To charge a circuit breaker's closing spring, a ratchet wheel turns a carrier through a pawl. The pawl needs a pivot on the carrier. Axial distances are from the carrier's face on the pawl's side.

- Carrier: 8 mm thick, with a 6 mm through hole 42 mm from the shaft's axis. Nothing may stand out behind it.
- Pawl: 7 mm thick, 8 mm bore. It lies against the carrier's face, must swing 9° freely and must not come off.
- Load: the charging torque, taken as 50 N m with a margin, acts at the ratchet's teeth, 30 mm from the shaft's axis. The resulting 1,670 N passes through the pivot, at the middle of the pawl's thickness.
- Room: the ratchet's tips run at 32 mm radius and a chain at 49 mm. A chain wheel turns 13.5 mm from the carrier's face.
- 10,000 chargings, indoors.
- 2,000 a year.

This is a short pin held at one end only, so bending where it enters the carrier decides the material. The pawl's force acts 3.65 mm from the face: 1,670 N x 3.65 mm / 21.5 mm³ = 283 MPa in the 6 mm seat. Mild steel would yield. Heat-treated 42CrMo4 has ample reserve, and the stud is turned from bar already in that state, then blackened.

The seat is 6.03 mm across and knurled, and is pressed into the 6 mm hole. It ends flush with the carrier's back. The thicker shank forms a shoulder that stops against the carrier, so the room for the pawl doesn't depend on how hard the stud is pressed.

The shank is 7.94 mm across and 7.3 mm long, which gives the pawl 0.06 mm of play in its bore and 0.3 mm endways. A head 11 mm across and 1.5 mm thick keeps the pawl on. It passes between ratchet and chain, and stops 4.7 mm short of the chain wheel.

CAD program (CadQuery, mm):

```python
"""Pivot stud."""

import cadquery as cq

END_PLAY = 0.3
PIN_PLAY = 0.06
CARRIER_T = 8
STUD_FIT = 6.03
PAWL_T = 7
AUX_PIN_D = 8


def make_pivot_stud():
    """Its knurled seat is pressed into the pawl carrier; the pawl lies between z = 0 and the head."""
    seat, r, head = STUD_FIT / 2, (AUX_PIN_D - PIN_PLAY) / 2, PAWL_T + END_PLAY
    # (radius, height) points of a turned piece
    return (
        cq.Workplane("XZ")
        .polyline(
            [
                (0, -CARRIER_T),
                (seat - 0.3, -CARRIER_T),
                (seat, 1 - CARRIER_T),
                (seat, 0),
                (r, 0),
                (r, head),
                (5.5, head),
                (5.5, head + 1.5),
                (0, head + 1.5),
            ]
        )
        .close()
        .revolve(360, (0, 0, 0), (0, 1, 0))
    )


result = make_pivot_stud()
```
